The wearer's boot stands on this layer, which covers the area under the foot, about 110 mm wide, on the two rigid sole plates of a robot's foot and must let them hinge at the 6 mm gap between them. Measured from the middle of that gap, the plates reach 114 mm toward the toe and 171 mm toward the heel; flat force cells, 40 mm across and rated at 1 kN, lie underneath at 37 mm toward the toe and 124 mm toward the heel. Straps 2 mm thick rise on both sides of the foot's centreline: a 56 mm wide one 37 mm toward the toe, with its middle 50 mm out, and two 25 mm wide ones 33 and 101 mm toward the heel, 46 mm out. Floors are dusty, and 200 are needed a year, left and right alike in number.

Rubber suits all three tasks: it grips the boot, bends over the gap between the plates, and passes the foot's pressure to the force cells. A sheet 2 mm thick is bonded to both plates, so it also closes the gap from above.

The outline is foot-shaped, 285 mm long and about 110 mm wide, and runs to the plates' ends at toe and heel. Six notches, open to the edge, let the straps rise. Each is 1.4 mm wider than its strap and starts 2 mm inside the strap's inner face, so the rubber does not rub on the webbing.

Being flat, the piece is laser cut without a die. The same blank is turned over for the other foot.

CAD program (FreeCAD, mm):

```python
"""Insole. The middle of the gap between the plates is at x = -78, with the heel toward +x, and the foot's centreline at y = -85; the underside is at z = 0."""

import math
import FreeCAD as App
import Part
from FreeCAD import Vector

INSOLE_T = 2
FOOT_MID = -85
TOE_BINDING, INSTEP_BINDING, HEEL_BINDING = (-115, 50, 56), (-45, 46, 25), (23, 46, 25)  # straps under the plates: x, half span, width


def corner(before, at, after):
    """A rounded corner (x, y, radius): where its arc starts, its middle, where it ends."""
    a, p, b = (Vector(v[0], v[1], 0) for v in (before, at, after))
    r, u, v = at[2], (p - a).normalize(), (b - p).normalize()
    turn = math.atan2(u.cross(v).z, u.dot(v))
    lead = r * abs(math.tan(turn / 2))
    return p - u * lead, p + (v - u).normalize() * (r / math.cos(turn / 2) - r), p + v * lead


def outline(points):
    """A polygon; the third number rounds that corner."""
    arcs = [corner(points[k - 1], p, points[(k + 1) % len(points)]) for k, p in enumerate(points)]
    edges = []
    for k, (start, middle, end) in enumerate(arcs):
        edges.append(Part.LineSegment(arcs[k - 1][2], start).toShape())
        edges.append(Part.Arc(start, middle, end).toShape())
    return Part.Face(Part.Wire(edges))


def rect(x0, x1, y0, y1, r):
    return outline([(x, y, r) for x, y in ((x0, y0), (x1, y0), (x1, y1), (x0, y1))])


def pad(sketch, z0, z1):
    return sketch.translated(Vector(0, 0, z0)).extrude(Vector(0, 0, z1 - z0))


SHOE = [(93, -44, 34), (93, -130, 40), (-30, -130, 100), (-130, -142, 90), (-192, -128, 38), (-192, -52, 30), (-140, -28, 70)]


def strap_ways(*bindings, sides=(-1, 1)):
    """Notches for the straps, open to the edge."""
    return [rect(-width / 2 - 0.7, width / 2 + 0.7, *sorted((way * (half - 3), way * (half + 30))), 0.6).translated(Vector(x, FOOT_MID, 0)) for x, half, width in bindings for way in sides]


piece = pad(outline([*SHOE, (-40, -36, 100)]), 0, INSOLE_T)
for notch in strap_ways(TOE_BINDING, INSTEP_BINDING, HEEL_BINDING):
    piece = piece.cut(pad(notch, -1, INSOLE_T + 1))

result = piece
Part.show(result)
```
